A washing robot's brush head tilts on a bracket at the front of its body, and the bracket must also hold the head at a set height; 300 a year, used wet. From the pivot line and the middle plane, in mm, the body's wall is 25 behind with M6 studs at x ±94, 14 below and 15 above the line; the head's carrier has ears with outer faces at ±107.4, 1.6 washers beside them, 7.9 mm pivot pins, M6 clamp screws 37 ahead that swing 7 degrees each way, and M6 depth screws at x ±89, 37 ahead, whose tips press down at 26 below. The head weighs 90 N about 100 ahead of the pivot, one depth screw may take nearly all of it, and the glass is 62 below.

About the pivot, the head's weight puts 90 × 100 / 37 = 240 N on the depth screws. Each stands on a lug folded inward from the lower edge of an ear. The lug is 26 mm wide, and the screw is 20 mm from the ear. In 3.04 mm sheet that is 240 × 20 / 40 = 120 MPa even if one screw takes it all; 1.9 mm sheet would see about 310 MPa and bend.

So the bracket is one laser-cut piece of 3.04 mm 5052: a channel 224 wide and 45 high, whose ears lie outside the carrier's and its washers. The pin holes are 8.1 mm, and are plugged for the coating: at 0.06 to 0.1 a side it would leave the 7.9 mm pins little or no play. An arc slot 6.5 wide in each ear lets the clamp screw through its 7 degrees each way and ends the swing.

The lugs are folded before the ears, while the brake can still reach them. The piece is tumbled and powder coated.

CAD program (CadQuery, mm):

```python
"""Head bracket. The front is -y, z = 0 is the glass and x = 0 the middle plane; the pivot line lies at y = -301, z = 62."""

from math import cos, radians, sin
import cadquery as cq

WALL = 3.04
WALL_R = 4
CLEAR = {3: 3.4, 4: 4.5, 5: 5.5, 6: 6.6, 8: 9}
TUB_L = 552
END_Y = TUB_L / 2
BRACKET_W, BRACKET_Z, EAR_END, EAR_DROP = 224, (40, 85), -351, 7
BRACKET_STUDS = [(x, z) for x in (-94, 94) for z in (48, 77)]
PIVOT_Y, PIVOT_Z, CLAMP_R, HEAD_SWING, HEAD_PIN_D = -301, 62, 37, 7, 8
DEPTH_Y = PIVOT_Y - CLAMP_R
LUG_END = 80
LUG_W = 26
LUG_LOW = BRACKET_Z[0] - WALL_R


def arc_slot(r, half_angle, width):
    """Outline of a slot about the pivot line, centred on its -y side."""
    c, s, h = cos(radians(half_angle)), sin(radians(half_angle)), width / 2
    inner, outer = r - h, r + h
    tip_y, tip_z = -r * c + h * s, r * s + h * c
    return (
        cq.Workplane("YZ", origin=(0, PIVOT_Y, PIVOT_Z))
        .moveTo(-inner * c, -inner * s)
        .threePointArc((-inner, 0), (-inner * c, inner * s))
        .threePointArc((tip_y, tip_z), (-outer * c, outer * s))
        .threePointArc((-outer, 0), (-outer * c, -outer * s))
        .threePointArc((tip_y, -tip_z), (-inner * c, -inner * s))
        .close()
    )


def make_lug():
    """Folded inward from an ear, for a depth screw."""
    return (
        cq.Workplane("XZ", origin=(0, DEPTH_Y, 0))
        .moveTo(LUG_END, LUG_LOW - WALL)
        .lineTo(w - WALL - WALL_R, LUG_LOW - WALL)
        .tangentArcPoint((w, low), relative=False)
        .lineTo(w, low + 1)
        .lineTo(w - WALL, low + 1)
        .lineTo(w - WALL, low)
        .tangentArcPoint((w - WALL - WALL_R, LUG_LOW), relative=False)
        .lineTo(LUG_END, LUG_LOW)
        .close()
        .extrude(LUG_W / 2, both=True)
        .edges("|Z and <X")
        .fillet(4)
    )


w, back, (low, top) = BRACKET_W / 2, -END_Y, BRACKET_Z
depth = back - EAR_END

# folded sheet: the back and two ears
inside = (
    cq.Workplane("XY", origin=(0, EAR_END + (depth - WALL) / 2, low))
    .rect(2 * (w - WALL), depth - WALL)
    .extrude(top - low)
    .edges("|Z and >Y")
    .fillet(WALL_R)
)
sheet = (
    cq.Workplane("XY", origin=(0, EAR_END + depth / 2, low))
    .rect(2 * w, depth)
    .extrude(top - low)
    .edges("|Z and >Y")
    .fillet(WALL_R + WALL)
    .cut(inside)
)

# side view of the ears
ear = (
    cq.Workplane("YZ")
    .polyline([(back, low), (back, top), (PIVOT_Y, top), (EAR_END, top - EAR_DROP), (EAR_END, low)])
    .close()
    .extrude(w, both=True)
    .edges("|X and <Y")
    .edges(">Z")
    .fillet(6)
)
pin = cq.Workplane("YZ", origin=(0, PIVOT_Y, PIVOT_Z)).circle(HEAD_PIN_D / 2 + 0.05).extrude(w, both=True)
slot = arc_slot(CLAMP_R, HEAD_SWING - 0.4, 6.5).extrude(w, both=True)

lug = make_lug()
studs = cq.Workplane("XZ", origin=(0, back, 0)).pushPoints(BRACKET_STUDS).circle(CLEAR[6] / 2).extrude(WALL)

result = (
    sheet.intersect(ear)
    .cut(pin)
    .cut(slot)
    .union(lug)
    .union(lug.mirror("YZ"))
    .cut(studs)
)
```
